Motors leave our stock with a bare ground shaft that must not get knocked on the way, so each of the 1,500 shipped a year needs a cover for its end. The shaft is 22.22 mm across and projects 48 mm from the motor's face. Measured from the shaft's end, a fitted key runs from 4 to 39 mm; it is 4.76 mm wide and its top stands 13.22 mm from the axis. The cover should stay on through handling, come off by hand without a tool, and leave no mark. It is thrown away afterwards.

It has to grip, yet be cheap enough to throw away. LDPE is soft enough not to mark the shaft and stretches over it. Injection moulding in a single cavity covers 1,500 a year.

A cap 25 mm long protects the end and the first part of the key, and leaves the rest of the shaft free to hold. The bore has 0.3 mm of play at the closed end and opens toward the mouth with 0.8° of draft, so the cap slides on easily. The wall is about 1.35 mm and the end 1.5 mm.

Grip comes only from three small ribs near the closed end, each reaching 0.2 mm inside the shaft's surface. Their pointed ends lead the shaft in, and only the last few millimetres of the push are tight. A ridge along one side makes room for the key, with 0.3 mm to spare on each flank and 0.2 mm above it.

The model, in FreeCAD:

```python
"""Shaft cap. Its origin lies on the shaft's end. A ridge on the +X side makes room for the key."""

import math
import FreeCAD as App
import Part
from FreeCAD import Vector

SHAFT_D = 22.22
SHAFT_OUT = 48
KEY_W = 4.76
KEY_L = 35
KEY_AT = -26.5
KEYSEAT_DEEP = 2.65
SHAFT_CAP_L, SHAFT_CAP_WALL, SHAFT_CAP_R, CAP_DRAFT = 25, 1.5, 3, 0.8
CAP_PLAY, RIB_D, RIB_L, RIB_GRIP, RIBS = 0.3, 1.2, 6, 0.2, 3


def lean(length, degrees):
    return length * math.tan(math.radians(degrees))


def rounded_cone(d1, d2, z, height, radius):
    """A cone that stands on z, with its bottom edge filleted."""
    cone = Part.makeCone(d1 / 2, d2 / 2, height, Vector(0, 0, z))
    return cone.makeFillet(radius, [e for e in cone.Edges if e.CenterOfMass.z < z + 0.01])


def rounded_rectangle(x1, x2, width, radius, z):
    """The outline of a rectangle from x1 to x2, centred on the X axis."""
    y = width / 2
    bend = radius * (1 - math.sqrt(0.5))

    def line(a, b):
        return Part.LineSegment(Vector(*a, z), Vector(*b, z)).toShape()

    def arc(a, b, c):
        return Part.Arc(Vector(*a, z), Vector(*b, z), Vector(*c, z)).toShape()

    return Part.Wire([
        line((x1 + radius, -y), (x2 - radius, -y)),
        arc((x2 - radius, -y), (x2 - bend, -y + bend), (x2, -y + radius)),
        line((x2, -y + radius), (x2, y - radius)),
        arc((x2, y - radius), (x2 - bend, y - bend), (x2 - radius, y)),
        line((x2 - radius, y), (x1 + radius, y)),
        arc((x1 + radius, y), (x1 + bend, y - bend), (x1, y - radius)),
        line((x1, y - radius), (x1, -y + radius)),
        arc((x1, -y + radius), (x1 + bend, -y + bend), (x1 + radius, -y)),
    ])


KEYSEAT_FLOOR = SHAFT_D / 2 - KEYSEAT_DEEP


def cap_rib():
    """One of the ribs by which a cap grips, drawn unstretched; its point leads in."""
    rib = Part.makeCylinder(RIB_D / 2, RIB_L)
    point = Part.makeCone(RIB_D / 2, 0, 2 * RIB_D, Vector(0, 0, RIB_L))
    return rib.fuse(point).removeSplitter()


deep, wall = SHAFT_CAP_L - SHAFT_CAP_WALL, SHAFT_CAP_WALL
mouth, outside = SHAFT_D + 2 * lean(deep, CAP_DRAFT), SHAFT_D + 2 * wall
key_from, key_top = SHAFT_OUT + KEY_AT - KEY_L / 2, KEYSEAT_FLOOR + KEY_W


def key_room(more):
    """The drafted room for the key, larger by more; it widens towards the mouth."""
    low = key_from - 0.2 - more
    length, width, radius = key_top + 0.2 + more, KEY_W + 0.6 + 2 * more, 0.5 + more
    grow = lean(deep - low, CAP_DRAFT)
    return Part.makeLoft([
        rounded_rectangle(0, length, width, radius, low),
        rounded_rectangle(-grow, length + grow, width + 2 * grow, radius + grow, deep),
    ], True, True)


cap = rounded_cone(outside, mouth + 2 * wall, -wall, deep + wall, SHAFT_CAP_R)
cap = cap.fuse(key_room(wall)).removeSplitter()
cap = cap.cut(key_room(0))
cap = cap.cut(rounded_cone(SHAFT_D + CAP_PLAY, mouth + CAP_PLAY, 0, deep, 0.8))

ribs = []
for k in range(RIBS):
    rib = cap_rib()
    rib.translate(Vector((SHAFT_D + RIB_D) / 2 - RIB_GRIP, 0, 0))
    rib.rotate(Vector(0, 0, 0), Vector(0, 0, 1), 180 + k * 360 / RIBS)
    ribs.append(rib)
cap = cap.multiFuse(ribs).removeSplitter()

result = cap
Part.show(result)
```
